A rehabilitation chair's seat height is set at its single front post, and this part is the sliding member. Heights are from the floor at the lowest setting. Its top is fixed inside a square head with a 41 mm bore that spans 437 to 505 mm. Its lower end slides in a floor-standing square post, also with a 41 mm bore, whose top is at 373.5 mm. That post has front-to-rear holes for an 8 mm pin at 168, 210, 252, 294 and 336 mm. The part rises with the seat by up to 168 mm and must stay well guided at the top setting. A sitter on the front edge puts 1,325 N on the pin. Both parts are powder-coated; 2,000 are needed a year.

The part must slide in one bore, fill another and hang on one pin. Square S235 tube does all three with a saw cut and one drilling.

- **Section:** 40 × 40 mm leaves 0.5 mm a side in the 41 mm bores, enough for two coats of powder.
- **Wall:** 1.2 mm. The pin bears on two walls: 1,325 / (2 × 8 × 1.2) = 69 MPa, so the pin needs no thicker wall.
- **Length:** 380 mm, from 95 to 475 mm up. The top stands 38 mm inside the head for welding. At the highest setting the lower end is at 263 mm, which leaves 110 mm guided in the floor post.
- **Hole:** one of 8.3 mm, 73 mm above the lower end. The floor post already has the row of five, so a single hole here gives every setting. The extra 0.3 mm allows for the coating.

The part in CadQuery (millimetres):

```python
"""Inner post. z runs up from its lower end, which is 95 above the floor at the lowest setting; y runs from front to rear."""

import cadquery as cq

TUBE_R = 3  # corner radius of all square tube
PIN_HOLE = 8.3  # for pins of 8, with room for the powder coat
INNER_POST_Z = 95
POST_PIN_Z = 168
w, h, wall, length = 40, 40, 1.2, 380

bore = (
    cq.Workplane("XY")
    .rect(w - 2 * wall, h - 2 * wall)
    .extrude(length)
    .edges("|Z")
    .fillet(TUBE_R - wall)
)
pin_hole = (
    cq.Workplane("XZ", origin=(0, 0, POST_PIN_Z - INNER_POST_Z))
    .circle(PIN_HOLE / 2)
    .extrude(h, both=True)
)

result = (
    cq.Workplane("XY")
    .rect(w, h)
    .extrude(length)
    .edges("|Z")
    .fillet(TUBE_R)
    .cut(bore)
    .cut(pin_hole)
)
```
